One panel is to serve three places on a pin-and-beam robot: bumper, belly and back. Origin at its centre, x along it, z across, y through it.

- Kit pins through the panel at x = ±16, z = ±8 mm.
- Kit pins into both long edges at x = ±8 and ±24 mm, in the middle plane.
- A cross axle into the middle of each short end, 7.85 mm deep, 4.75 mm over the tips with 1.85 mm arms.
- Pins: 4.8 mm shank, 5.9 mm collar entering 0.8 mm, lips that rise at 45° from 7 mm beyond the joint plane to 5.3 mm across at 7.25 mm, and must spread behind the hole.
- Room: 56 by 24 by 8 mm.
- As a bumper it takes 6 N on its face, or on a hub 16 mm beyond either end.
- One face shows and should look finished.
- 150,000 a year.

Fourteen joints on five sides point to a hollow box, open at the back, with bosses only where something plugs in. It is ABS, injection moulded. The halves form the face holes, and four slides form the holes in edges and ends.

The outside is 55.8 by 23.8 by 7.8 mm, 0.1 mm inside the room on each side. The face is a 1.4 mm skin. Round the edge holes the material is 7 mm deep, so an edge pin's lips come out into the hollow and spread there. The four face pins have round bosses with a counterbore on both sides.

Each end socket is 7.8 mm deep, measured from an end that stands 0.1 mm back, and sits in its own block, which carries the hub's bending.

The visible face has 1 mm rounded edges and two engraved lines 0.3 mm deep. Short bevels lie along its long edges beside the face holes.

The part in CadQuery (millimetres):

```python
"""Flat panel. Its visible face lies at -y, its open back at +y."""

from itertools import product as pairs_of
from math import atan2, degrees, hypot, radians, tan
import cadquery as cq

PITCH = 8
WIDE = 7.4
THICK = 7.8
HOLE = 4.9
RECESS = 6.2  # counterbore that takes a pin's lip or collar
RECESS_DEEP = 0.8
AXLE = 4.75
AXLE_ARM = 1.85
SOCKET_GRIP = 0.04  # interference of a straight axle hole on two opposite tips of the axle, over its whole depth
AXLE_PLAY = 0.08  # over the arms' flanks and the other two tips, so that the hole can spring oval
DRAFT = 0.7
SKIN = 1.4
GROOVE = 0.6  # engraved panel lines
GROOVE_DEEP = 0.3
FLAT_RELIEF = (11.3, 20.7, 1.8)  # along a flat panel's edges: from, to, deep
BOTH = (1, -1)
SLOPE = tan(radians(DRAFT))


def line(points):
    """An engraved line in the visible face."""
    trace = cq.Workplane("XZ")
    for a, b in zip(points, points[1:]):
        dx, dz = b[0] - a[0], b[1] - a[1]
        trace = trace.union(
            cq.Workplane("XZ", origin=(0, GROOVE_DEEP - THICK / 2, 0))
            .pushPoints([((a[0] + b[0]) / 2, (a[1] + b[1]) / 2)])
            .slot2D(hypot(dx, dz) + GROOVE, GROOVE, degrees(atan2(dz, dx)))
            .extrude(1)
        )
    return trace


def pin_hole():
    """A pin hole along y, drafted from its middle."""
    floor = THICK / 2 - RECESS_DEEP
    half = [(HOLE / 2 + floor * SLOPE, floor), (RECESS / 2, floor), (RECESS / 2 + SLOPE, floor + 1), (0, floor + 1)]
    points = [(HOLE / 2, 0), *half, *[(r, -y) for r, y in half[::-1]]]
    return cq.Workplane("XY").polyline(points).close().revolve(360, (0, 0, 0), (0, 1, 0))


def side_hole(deep):
    """A pin hole for one side core: its mouth lies at z = 0, and it runs down."""
    points = [(0, 2), (RECESS / 2, 2), (RECESS / 2, -RECESS_DEEP), (HOLE / 2, -RECESS_DEEP), (HOLE / 2, -deep), (0, -deep)]
    return cq.Workplane("XZ").polyline(points).close().revolve(360, (0, 0, 0), (0, 1, 0))


def socket(deep=THICK):
    """A blind axle hole: its mouth lies at x = 0, and it runs toward -x."""
    # its two ends along z grip, and its flanks carry the torque
    wide = AXLE_ARM + AXLE_PLAY
    base = cq.Workplane("YZ", origin=(-deep, 0, 0))
    grip = base.circle((AXLE - SOCKET_GRIP) / 2).extrude(deep + 0.1).intersect(
        base.rect(wide, 2 * PITCH).extrude(deep + 0.1)
    )
    loose = base.circle((AXLE + AXLE_PLAY) / 2).extrude(deep + 0.1).intersect(
        base.rect(2 * PITCH, wide).extrude(deep + 0.1)
    )
    lead_in = (
        cq.Workplane("XY")
        .polyline([(0.1, 0), (0.1, AXLE_ARM / 2 + 0.9), (-0.8, AXLE_ARM / 2), (-0.8, 0)])
        .close()
        .revolve(360, (0, 0, 0), (1, 0, 0))
    )
    return grip.union(loose).union(lead_in)


FLAT_END, FLAT_EDGE = 3.5 * PITCH - 0.1, 1.5 * PITCH - 0.1
FLAT_FACE_HOLES = [(s * 2 * PITCH, t * PITCH) for s, t in pairs_of(BOTH, BOTH)]

back = cq.Workplane("XZ", origin=(0, THICK / 2, 0))
row = FLAT_EDGE - THICK + RECESS_DEEP

# The hollow narrows toward the visible face, and the posts left standing in it widen
hollow = back.rect(2 * (FLAT_END - 1), 2 * row).extrude(THICK - SKIN, taper=DRAFT).union(
    back.rect(PITCH + 0.4, 2 * (FLAT_EDGE - SKIN)).extrude(THICK - SKIN, taper=DRAFT)
)
front = cq.Workplane("ZX", origin=(0, -THICK / 2, 0))
spread = THICK * SLOPE
for x, z in FLAT_FACE_HOLES:
    hollow = hollow.cut(
        front.pushPoints([(z, x)]).circle(THICK / 2 + 0.2 + spread).extrude(THICK + 1, taper=DRAFT)
    )
for s in BOTH:
    hollow = hollow.cut(
        front.pushPoints([(0, s * FLAT_END)])
        .rect(2 * (3.5 + spread), 2 * (THICK + 0.9 + spread))
        .extrude(THICK + 1, taper=DRAFT)
    )

panel = back.rect(2 * FLAT_END, 2 * FLAT_EDGE).extrude(THICK, taper=DRAFT).faces("<Y").edges().fillet(1)

start, stop, deep = FLAT_RELIEF
for x, z in FLAT_FACE_HOLES:
    s, t = x / abs(x), z / abs(z)
    bevel = (
        cq.Workplane("YZ", origin=(s * start, 0, 0))
        .polyline([(-THICK / 2, t * (FLAT_EDGE - deep)), (deep - THICK / 2, t * FLAT_EDGE), (-THICK / 2, t * FLAT_EDGE)])
        .close()
        .extrude(s * (stop - start))
    )
    panel = panel.cut(bevel.cut(cq.Workplane("XZ").center(x, z).circle(WIDE / 2).extrude(PITCH)))

panel = panel.cut(hollow)

for x, z in FLAT_FACE_HOLES:
    panel = panel.cut(pin_hole().translate((x, 0, z)))

for n in (-3, -1, 1, 3):
    edge_hole = side_hole(THICK - RECESS_DEEP + 0.2).translate((n * PITCH, 0, FLAT_EDGE))
    panel = panel.cut(edge_hole).cut(edge_hole.mirror("XY"))

end_socket = socket().translate((FLAT_END, 0, 0))
panel = panel.cut(end_socket).cut(end_socket.mirror("YZ"))

for t in BOTH:
    panel = panel.cut(line([(-11, t * 9.4), (-7.5, t * 5.4), (7.5, t * 5.4), (11, t * 9.4)]))

result = panel
```
